This clamp holds an upright 8 mm switch barrel in the side of a gripper, and the user must be able to fit the switch from outside with the gripper mounted. The barrel rests in a half-open 8.1 mm seat whose axis lies 0.5 mm behind the floor of a recess 26 mm wide and 11.5 mm deep, with R4.5 corners at its closed top. Two M3 threads in that floor, 14 mm apart and 6 mm below the recess's top, straddle the barrel; the seat starts 13 mm below the top, where it widens for the cable, and nothing may stand out of the recess. Three go on each gripper, 1,200 a year.

The clamp only has to press a light barrel into its seat, so aluminium is strong enough: 6061-T6, milled from flat bar and anodised black.

Its back has an upright groove of 4 mm radius down the middle. The groove's axis lies 0.9 mm behind the block's back, while the barrel's, pressed to the back of its 8.1 mm seat, lies 0.55 mm behind the recess floor. The block therefore meets the barrel 0.35 mm before it seats. That gap stays open, so the screws press the block on the barrel and not on the floor.

At 25 × 12 mm the block fits the recess with 0.5 mm at each side and stays on the narrow part of the seat. Its upper corners are R4, to follow the recess. 3 mm counterbores sink the screw heads level with its face. If it were as thick as the recess is deep, 11.5 mm, the block and its screw heads would stand 0.35 mm out of the recess with a switch fitted. So it is 10.5 mm thick, and its face then lies 0.65 mm inside the recess.

The model, in CadQuery:

```python
"""Sensor block. z = 0 at its back, y up."""

import cadquery as cq

CLEARANCE = {3: 3.4, 4: 4.8, 6: 6.6, 10: 11}
HEAD = {3: (5.5, 3), 6: (10, 4), 10: (16, 10)}  # diameter and height; M6 is a low head
COUNTERBORE = {3: 6, 6: 12}
END_FLAT = 86
RECESS_X = 74.5
SWITCH_X = 74
SWITCH_D = 8
BLOCK_W = 25
BLOCK_H = 12
BLOCK_R = 4
BLOCK_FOOT_R = 1
BLOCK_T = END_FLAT - RECESS_X - 1  # stays inside the recess, though a switch holds it off the floor
BLOCK_SCREW_SPACING, BLOCK_SCREW_RISE = 14, 0.5
BLOCK_SQUEEZE = 0.4  # the block grips a switch before it seats

switch = (
    cq.Workplane("XZ", origin=(0, 0, SWITCH_X - RECESS_X - BLOCK_SQUEEZE))
    .circle(SWITCH_D / 2)
    .extrude(BLOCK_H, both=True)
)

block = (
    cq.Workplane("XY")
    .rect(BLOCK_W, BLOCK_H)
    .extrude(BLOCK_T)
    .edges("|Z and >Y")
    .fillet(BLOCK_R)
    .edges("|Z and <Y")
    .fillet(BLOCK_FOOT_R)
    .cut(switch)
    .faces(">Z")
    .workplane(origin=(0, 0, BLOCK_T))
    .pushPoints([(s * BLOCK_SCREW_SPACING / 2, BLOCK_SCREW_RISE) for s in (-1, 1)])
    .cboreHole(CLEARANCE[3], COUNTERBORE[3], HEAD[3][1])
)

result = block
```
